Inside a robot vacuum cleaner's roller drive, a small gear on the motor's shaft starts a 7:1 reduction. Datum: the gear case's face against the motor, z along the shaft; mm.
- Shaft: diameter 2.3, with a flat 0.65 from its axis, from z 2 to z 9.6.
- The case's inner floor is at z 2, its lid at z 10. The gear must not wander between them.
- Mates with an acetal wheel: module 0.5, 42 teeth, 20 degrees, profile shift -0.3, from z 2.4 to 5.8, at a centre distance of 13.5.
- First step 3.5:1.
- 7 mN m at 8,400 rpm; 21 mN m in a jam.
- Greased, closed case; should run quietly.
- 100,000 a year.

A step of 3.5:1 against 42 teeth means 12 teeth here. So few would be undercut at 20 degrees; a profile shift of +0.3 just avoids that (17 - 12 is 0.29 of 17), and matches the wheel's -0.3 at the given centre distance.

I mould it in acetal for quiet running and clean small teeth. The wheel is acetal as well, a pair that wears when dry, so it depends on the grease. In a jam the tooth force is 21 / 3 = 7 N, which is about 14 MPa at the root.

The teeth run from z 2.1 to 5.8, a little past the wheel's face. A hub of 4.9 mm continues to z 9.4. It lengthens the grip on the shaft to 7.3 mm and ends 0.6 mm below the lid, so the gear can't creep off.

The bore is 0.06 mm under the shaft's size for a press fit, and its flat carries the torque. The hub is slimmer than the teeth's root circle, so teeth and bore lie in one mould half and stay concentric.

The part in CadQuery (millimetres):

```python
"""Roller pinion."""

import math
import cadquery as cq

DRAFT = 0.6
WHEEL_STAGES = ((0.5, 12, 30), (0.5, 14, 42), (0.6, 14, 44), (0.8, 12, 33))  # module, pinion, wheel
SHIFT, BACKLASH, FACE = 0.3, 0.16, 3.4  # backlash in modules
CASE_FLOOR = 2
PLANE_A = 2.4
CASE_RIM = 10
CASE_TOP = 12
PINION_END = CASE_RIM - 0.6  # leaves room for the mark of the gate
SHAFT_FLAT = 0.5
ROLLER_MOTOR = (27.7, 32.6, 2.3)


def flatted(d):
    """The section of a motor's shaft, with its flat toward +x."""
    x = d / 2 - SHAFT_FLAT
    y = math.sqrt((d / 2) ** 2 - x**2)
    return cq.Workplane("XY").moveTo(x, y).threePointArc((-d / 2, 0), (x, -y)).close()


def rod(d, z0, z1, draft=0):
    """A round rod from z0, where it has its size, to z1; it narrows by the draft."""
    end = d / 2 - (z1 - z0) * math.tan(math.radians(draft))
    return cq.Workplane(obj=cq.Solid.makeCone(d / 2, end, z1 - z0, pnt=cq.Vector(0, 0, z0)))


def polar(r, angle):
    return r * math.cos(math.radians(angle)), r * math.sin(math.radians(angle))


def gear(module, teeth, shift, z):
    """Involute teeth of 20 degrees, the first on +x."""
    pitch, pressure = module * teeth / 2, math.radians(20)
    base, tip, root = pitch * math.cos(pressure), pitch + module * (1 + shift), pitch - module * (1.25 - shift)
    middle = base + 0.4 * (tip - base)

    def involute(a):
        return math.tan(a) - a

    def half(r):
        at_pitch = (math.pi / 2 + 2 * shift * math.tan(pressure) - BACKLASH / 2) / teeth
        return math.degrees(at_pitch + involute(pressure) - involute(math.acos(min(base / r, 1))))

    def point(k, r, side):
        return polar(r, 360 * k / teeth + side * half(r))

    profile = cq.Workplane("XY", origin=(0, 0, z)).moveTo(*point(0, root, -1))
    for k in range(teeth):
        if k:
            profile = profile.lineTo(*point(k, root, -1))
        profile = (
            profile.lineTo(*point(k, base, -1))
            .threePointArc(point(k, middle, -1), point(k, tip, -1))
            .lineTo(*point(k, tip, 1))
            .threePointArc(point(k, middle, 1), point(k, base, 1))
            .lineTo(*point(k, root, 1))
        )
    return profile.close()


shaft = ROLLER_MOTOR[2]

module, teeth, _ = WHEEL_STAGES[0]
result = (
    gear(module, teeth, SHIFT, CASE_FLOOR + 0.1)
    .extrude(FACE + 0.3)
    .union(rod(4.9, PLANE_A + FACE - 1, PINION_END, DRAFT))
    .cut(flatted(shaft - 0.06).extrude(CASE_TOP))
)
```
